- Twelve M4 screws of class 12.9 hold a robot's wrist to its reducer. Their heads, 7 mm across, would bear on an aluminium casting of A356-T6. This part protects the casting.
- Heights are from the milled seat in the casting.
- Seat: 68 across, 3 deep, concentric with the screws.
- Screws: on a 57 circle, evenly spaced, each clamping with about 6 kN.
- In the middle, a cable tube's flange, 35 across, lies on the same seat.
- A motor passes over the seat at a height of 12. The screw heads are 4 high.
- The joint takes 137 N·m at an emergency stop, through a dowel and the friction under the clamped faces, and must not settle over years of reversing.
- 300 are needed each year.

Straight on the casting, each head would press with 6,000 / 22.6 mm² = 265 MPa, more than A356-T6 bears without yielding. The screws would then lose their clamp, and with it the friction that helps the dowel to carry the wrist's torque.

One steel ring under all twelve heads cures this. It measures 46 by 67 mm. Its face on the casting, less the holes, gives about 139 mm² for each screw, or 43 MPa. A single ring is also quicker to place in a deep housing than twelve loose washers.

It is C45, 4 mm thick, so that it spreads the load between the holes. With the heads on top it reaches 8 mm, 4 mm below the motor.

The outside drops into the 68 mm seat with 0.5 mm of room all round, and the bore clears the tube's flange by 5.5 mm. The profile is laser-cut, and the 4.5 mm holes are drilled in a jig, so that all twelve line up.

The model, in CadQuery:

```python
"""J5 washer ring."""

import cadquery as cq

SW5_OUT_CIRCLE, SW5_OUT_COUNT, SW5_OUT_SCREW = 57, 12, 4  # size 25
J5_WASHER = (46, 67, 4)
CLEAR = {3: 3.4, 4: 4.5, 5: 5.5, 6: 6.6, 8: 9, 10: 11, 12: 13.5}

size = J5_WASHER

washer = (
    cq.Workplane("XY")
    .circle(size[1] / 2)
    .circle(size[0] / 2)
    .extrude(size[2])
    .polarArray(SW5_OUT_CIRCLE / 2, 0, 360, SW5_OUT_COUNT)
    .circle(CLEAR[SW5_OUT_SCREW] / 2)
    .cutThruAll()
)

result = washer
```
